Three air hoses plug into the rear of a pump. Their fittings need a support of their own, so that the rear cover can come off with the fittings left in place. Datum: mounting plane z = 0, y toward the rear; mm.

- Fittings: M5 bulkhead type with nuts, axes along y at x -32.5, z 48, 35 and 22, shoulders at y 141. They project through 8 mm holes in the cover, whose inner face is y 147.5.
- Floor: top at z 2. M3 screws come up through it at x -34.5, y 108 and 131.
- The frame's side wall has its inner face at x -44.5.
- A solenoid coil occupies x above -28.6, up to y 143, below z 14.5 at its rear end. There two lead sleeves, 2 across, rise from it to z 16, at y 139, x -25.5 and -22.5.
- A tugged hose pulls with 20 N along y.
- Solvent drips possible; yearly quantity 1,500.

A hose pull along y wants material standing in that direction. The stand is therefore an upright web in the y-z plane, with a foot bent inward along its lower edge and a face bent inward at its rear. It is one piece of 1.5 mm 304, laser-cut with two bends.

The web stands at x -42, 2.5 from the frame's side. Its upper edge slopes from z 15 in front to z 55 at the rear, where the fittings are. The face is 15 wide and has three 5.3 holes. Its lower edge is at z 15, which passes 0.5 over the coil's rear end, but not over the lead sleeves, so the face ends beside them: at 16 wide its rounded lower corner would cut 0.1 into the nearer one, and at 15 it clears that sleeve by 0.8.

Each fitting is 8 from the web. A 20 N pull bends the face with 160 N mm; over the 13 pitch its section modulus is 13 × 1.5²/6 = 4.9 mm³, so the stress is 33 MPa.

The foot is 12.5 wide and has 4.2 holes for two clinch nuts, so the floor screws are driven from outside.

The model, in FreeCAD:

```python
"""Supply stand. It carries the three supply barbs."""

import math
import FreeCAD as App
import Part
from FreeCAD import Vector

X, Y, Z = Vector(1, 0, 0), Vector(0, 1, 0), Vector(0, 0, 1)
CLEAR = {2: 2.2, 2.5: 2.9, 3: 3.4, 4: 4.3, 5: 5.3}
FRAME_T = 2
BRACKET_T = 1.5
SUPPLY_X = -32.5
SUPPLY_Y = 141
SUPPLY_ZS = (48, 35, 22)
STAND_X, STAND_Y0, STAND_Z0, STAND_Z1, STAND_W, STAND_FOOT = -42, 102, 15, 55, 15, 12.5  # the face ends beside the coil's lead sleeves
STAND_SCREWS = [(STAND_X + 7.5, y) for y in (108, 131)]
CLINCH_D = 4.2


def flange(start, end, out, up, t, height):
    """A square bend and its leg. start and end lie on the sharp outer corner; the sheet runs toward out, the leg toward up."""
    def at(u, v):
        return start + out * u + up * v

    s = math.sqrt(0.5)
    section = Part.Wire([
        Part.Arc(at(-2 * t, 0), at(-2 * t * (1 - s), 2 * t * (1 - s)), at(0, 2 * t)).toShape(),
        Part.makeLine(at(0, 2 * t), at(0, height)),
        Part.makeLine(at(0, height), at(-t, height)),
        Part.makeLine(at(-t, height), at(-t, 2 * t)),
        Part.Arc(at(-t, 2 * t), at(-t * (2 - s), t * (2 - s)), at(-2 * t, t)).toShape(),
        Part.makeLine(at(-2 * t, t), at(-2 * t, 0)),
    ])
    return Part.Face(section).extrude(end - start)


t, bend = BRACKET_T, 2 * BRACKET_T
rear, low = SUPPLY_Y - bend, FRAME_T + bend

corners = [(STAND_Y0, low), (rear - t, low), (rear - t, STAND_Z0), (rear, STAND_Z0), (rear, STAND_Z1),
           (rear - 9, STAND_Z1), (STAND_Y0, STAND_Z0)]
points = [Vector(STAND_X, y, z) for y, z in corners]
web = Part.Face(Part.makePolygon(points + points[:1])).extrude(X * t)
for y, z, r in ((rear - t, STAND_Z0, 0.7), (rear - 9, STAND_Z1, 2), (STAND_Y0, STAND_Z0, 2)):
    middle = Vector(STAND_X + t / 2, y, z)
    web = web.makeFillet(r, [e for e in web.Edges if e.CenterOfMass.distanceToPoint(middle) < 0.01])

foot = flange(Vector(STAND_X, STAND_Y0, FRAME_T), Vector(STAND_X, rear - t, FRAME_T), -Z, X, t, STAND_FOOT)
back = flange(Vector(STAND_X, SUPPLY_Y, STAND_Z0), Vector(STAND_X, SUPPLY_Y, STAND_Z1), Y, X, t, STAND_W)
stand = web.multiFuse([foot, back]).removeSplitter()
stand = stand.makeFillet(2, [e for e in stand.Edges
                             if abs(e.CenterOfMass.x - (STAND_X + STAND_W)) < 0.01 and abs(e.Length - t) < 0.01])

for z in SUPPLY_ZS:
    stand = stand.cut(Part.makeCylinder(CLEAR[5] / 2, t, Vector(SUPPLY_X, SUPPLY_Y, z), -Y))
for x, y in STAND_SCREWS:
    stand = stand.cut(Part.makeCylinder(CLINCH_D / 2, t, Vector(x, y, FRAME_T), Z))

result = stand
Part.show(result)
```
